Six of these, one for each arm of a folding drone, carry the arms between two level plates: 1,800 a year. Datum: the fold axis; x outward, z up, mm.
- Plates at z = -10 and z = 18, ending at x = -12. Each has M2.5 clearance holes at x = -43 and -18, y = ±10.75, on a tab 29 wide.
- The arm's root has two lugs, 16.6 over both, and turns on a 4.96 pin. Washers fill the sides to 17.
- The arm's collar, 26 across, lies 5.5 from the axis. It must stop when the arm is level, and when it hangs 2° inward of plumb.
- A cross bolt, 4.2 in diameter with a flat back (3.9 high), slides from x = -11.5 to -17.5 at z = 6. A spring, 4.8 in diameter, pushes it outward from x = -31, round a sliding 3 mm rod.
- Three motor leads pass inward.
- Proof: 13 N·m either way, giving 1.9 kN on the pin or 1 kN on the bolt.

Pin, bolt and both stops must keep their places to each other, so one piece holds them all. It is milled from aluminium 6061-T6 and anodised against wear.

A 17 mm channel leaves two cheeks of 4.5 mm, 26 mm over the outside. At proof the pin presses 950 N / (5 × 4.5 mm) = 42 MPa on each. Small horns rise to z = 14 at the front, so the level arm's collar bears well above the pin. Past the plates the cheeks are cut away underneath, and that sloping face is the hanging stop.

The bolt's slots are 4.0 mm high, which leaves 0.1 mm of play. A 4 mm web across the channel seats the spring and guides its rod. It stops at z = 10.5, so the leads pass over it through a 7.5 mm gap. The channel's mouth flares to let the lugs and washers in. Blind M2.5 threads, 5 mm deep, meet both plates.

CAD program (build123d, mm):

```python
"""Hinge body."""

import math
from build123d import *

PIVOT_R = 122                       # centre line to a fold axis
FOLDED = -2
PLATE_GAP = 28
PIVOT_UP = 10                       # fold axis above the lower plate
PITCH = {2: 0.4, 2.5: 0.45, 3: 0.5}
HINGE_SCREW_R, HINGE_SCREW_Y = (79, 104), 10.75
HINGE_W, CHANNEL_W, CHANNEL_R = 26, 17, 4.5
NOSE = 5.5                          # fold axis to both stop faces, and to the socket's collar
BODY_LOW, BODY_HIGH = -PIVOT_UP, PLATE_GAP - PIVOT_UP
BODY_REAR, BODY_FRONT = -46.5, -14
CHEEK_TOP, HORN_TOP, CHEEK_R = 12, 14, 3.2
SCALLOP = [(-21.5, BODY_HIGH, 0), (-24, 13, CHEEK_R), (-37, 13, CHEEK_R), (-39.5, BODY_HIGH, 0)]
HOLLOW = [(BODY_REAR, 9.5, 0), (-40.5, 7, CHEEK_R), (-40.5, 0, CHEEK_R), (BODY_REAR, -2.5, 0)]
CHEEK_WINDOW_AT, CHEEK_WINDOW = (-20.5, -0.5), (11, 3.5)
FLOOR_T = 3
WEB_X, WEB_TOP = (-35, -31), 10.5   # seat of the lock spring; the motor leads pass over it
HINGE_TAP, HINGE_DRILL = 5, 6
LEAD_IN = 0.3
FORK_FLARE = (1, 0.5)               # lead-in for the lugs and their washers: length, and width a side
PIN_HOLE = 5
BOLT_X, BOLT_Z, LOCK_TRAVEL = -11.5, 6, 6
BOLT_D = 4.2
BOLT_LAND = 1.8
SLOT_PLAY, SLOT_R = 0.1, 1.3
SLOT_W = BOLT_D / 2 + BOLT_LAND + SLOT_PLAY
ROD_HOLE = 3.2


def outline(corners, plane=Plane.XY):
    """A sketch through corners (x, y, radius)."""
    with BuildSketch() as sketch:
        with BuildLine():
            Polyline([c[:2] for c in corners], close=True)
        make_face()
        for x, y, r in corners:
            if r:
                fillet(sketch.vertices().sort_by_distance((x, y, 0))[0], r)
    return plane * sketch.sketch


def profile(points):
    """Half a section (radius, z), to revolve about Z."""
    return outline([(*p, 0)[:3] for p in points], Plane.XZ)


def tapped(d, tap, drill, at, way):
    """A blind tapped hole with its countersink and the drill's point, to subtract."""
    core = (d - PITCH[d]) / 2
    with BuildPart() as hole:
        revolve(profile([(0, 0), (d / 2 + 0.15, 0), (d / 2, 0.15), (d / 2, tap), (core, tap), (core, drill), (0, drill + 0.6 * core)]), Axis.Z)
    return Plane(at, z_dir=way) * hole.part


def underside(x):
    """The cheek's lower stop face, on which the collar of a folded arm lies."""
    return x * math.tan(math.radians(FOLDED)) - NOSE / math.cos(math.radians(FOLDED))


CHEEK = [(BODY_REAR, BODY_LOW, 0), (BODY_FRONT, BODY_LOW, 0), (BODY_FRONT, underside(BODY_FRONT), CHEEK_R), (NOSE, underside(NOSE), NOSE + 1), (NOSE, HORN_TOP, 1.5), (1, HORN_TOP, 2),
         (-2, CHEEK_TOP, CHEEK_R), (BODY_FRONT, CHEEK_TOP, CHEEK_R), (BODY_FRONT, BODY_HIGH, 0), *SCALLOP, (BODY_REAR, BODY_HIGH, 0), *HOLLOW]
BODY_HOLES = [(r - PIVOT_R, s * HINGE_SCREW_Y) for r in HINGE_SCREW_R for s in (-1, 1)]


def cheek_slots():
    """The lock bolt's slot and the window under it."""
    with BuildSketch() as slots:
        with Locations((BOLT_X - LOCK_TRAVEL / 2, BOLT_Z - (BOLT_D / 2 - BOLT_LAND) / 2)):
            RectangleRounded(LOCK_TRAVEL + BOLT_D, SLOT_W, SLOT_R)
        with Locations(CHEEK_WINDOW_AT):
            SlotOverall(*CHEEK_WINDOW)
    return Plane.XZ * slots.sketch


FLARE = [(NOSE - FORK_FLARE[0], CHANNEL_W / 2), (NOSE + FORK_FLARE[0], CHANNEL_W / 2 + 2 * FORK_FLARE[1])]

pocket = 2 * -BODY_REAR
with BuildPart() as body:
    extrude(outline(CHEEK, Plane.XZ), HINGE_W / 2, both=True)
    with BuildSketch(Plane.XY.offset(BODY_LOW + FLOOR_T)):
        with Locations((WEB_X[0] - pocket / 2, 0), (WEB_X[1] + pocket / 2, 0)):
            RectangleRounded(pocket, CHANNEL_W, CHANNEL_R)
    extrude(amount=PLATE_GAP, mode=Mode.SUBTRACT)
    with BuildSketch(Plane.XY.offset(WEB_TOP)):
        Rectangle(pocket, CHANNEL_W)
    extrude(amount=PLATE_GAP, mode=Mode.SUBTRACT)
    extrude(outline([(x, y, 0) for x, y in FLARE] + [(x, -y, 0) for x, y in reversed(FLARE)]), PLATE_GAP, both=True, mode=Mode.SUBTRACT)
    extrude(cheek_slots(), HINGE_W, both=True, mode=Mode.SUBTRACT)
    with Locations(Plane.XZ.offset(HINGE_W / 2), Plane.ZX.offset(HINGE_W / 2)):
        CounterSinkHole(PIN_HOLE / 2, PIN_HOLE / 2 + LEAD_IN / 2, HINGE_W / 2, 90)
    with Locations(Plane((WEB_X[1], 0, BOLT_Z), z_dir=(1, 0, 0))):
        Hole(ROD_HOLE / 2, WEB_X[1] - WEB_X[0])
    for x, y in BODY_HOLES:
        for z, way in ((BODY_LOW, 1), (BODY_HIGH, -1)):
            add(tapped(2.5, HINGE_TAP, HINGE_DRILL, (x, y, z), (0, 0, way)), mode=Mode.SUBTRACT)

result = body.part
```
